- Insulates the copper in one stator slot of a 200 V class motor from the steel core.
- Slot section, measured from the motor axis along the slot's centreline: mouth 2.15 mm wide between the tooth tips; just behind the tips, at 18.6, 5.4 wide; widest at 24.5, 8.6 wide; flat floor at 25.35, 2.4 wide.
- The core is 18 mm long. At each end lies a 2 mm insulating cap with the same slot cut through it.
- At both ends of the slot, the path along any surface from wire to steel must be at least 2 mm. At the mouth, a separate strip pushed in after winding lengthens that path.
- A winding needle 1.2 mm wide works through the mouth and needs a free lane of 1.6 mm.
- Winding is cut off at 130 °C; resin fills the slot afterwards.
- 12 slots a motor, 72,000 pieces a year.

The liner must take little room from the copper and leave no joint beside the steel. I cut it from 0.25 mm PET laminate film with aramid paper and fold it hot. Moulded slot walls would be thicker.

It is 22 mm long, which takes it through the 18 mm core and both 2 mm caps in one run. The end of the steel is thus 2 mm from the nearest open edge.

Six folds make it follow the floor, the two slanted corners, the flanks and the undersides of the tooth tips. The bends have an inside radius of one film thickness. Each lip passes its tooth tip by 0.2 mm, so the wire bears on film there and not on the steel edge. The lips still leave 1.76 mm open, more than the 1.6 mm lane.

The model, in CadQuery:

```python
"""Slot liner."""

import math
import cadquery as cq

BAND_L = 8
SLOTS = 12
SHEET = 0.5
FRONT_SHEETS = 16
REAR_SHEETS = 4
BAND_SHEETS = round(BAND_L / SHEET)  # sheets are sorted so that each step of the stack holds 0.15
CORE_L = (FRONT_SHEETS + BAND_SHEETS + REAR_SHEETS) * SHEET
TOOTH_W = 4.4
TIP_AT_R = 18.7
TIP_W = 7.8
YOKE_R = 24.8
SLOT_FLOOR_R = 25.35
FILM, LINER_LIP = 0.25, 0.2  # one liner runs through each slot and both insulators; its lips pass the tooth tips, and a wedge laps them
CAP_T = 2
LINER_L = CORE_L + 2 * CAP_T


def polar(radius, degrees):
    return radius * math.cos(math.radians(degrees)), radius * math.sin(math.radians(degrees))


def turned(points, degrees):
    c, s = polar(1, degrees)
    return [(x * c - y * s, x * s + y * c, *r) for x, y, *r in points]


HALF_PITCH = 180 / SLOTS


def slot_side(inset=0):
    """The corners from a tooth's tip to the slot's floor; the tooth lies along x, the slot beside it."""
    tip, flank, yoke, (along, across) = TIP_AT_R + inset, TOOTH_W / 2 + inset, YOKE_R - inset, polar(1, HALF_PITCH)
    return [(tip, flank), (yoke, flank), (yoke, (SLOT_FLOOR_R - inset - yoke * along) / across)]


def both_sides(side):
    """That side and its mirror image, turned so that the slot lies along x."""
    side = turned(side, -HALF_PITCH)
    return side + [(x, -y, *r) for x, y, *r in reversed(side)]


def liner_face(inset):
    """The liner's outside or inside, from lip to lip; it is folded to an inside radius of one film."""
    return both_sides([(TIP_AT_R + inset, TIP_W / 2 + LINER_LIP), *[(*p, 2 * FILM - inset) for p in slot_side(inset)]])


face = liner_face(0) + liner_face(FILM)[::-1]

film = cq.Workplane("XY").polyline([p[:2] for p in face]).close().extrude(LINER_L)
for x, y, *radius in face:
    if radius:
        film = film.edges(cq.selectors.NearestToPointSelector((x, y, LINER_L / 2))).fillet(radius[0])

result = film
```
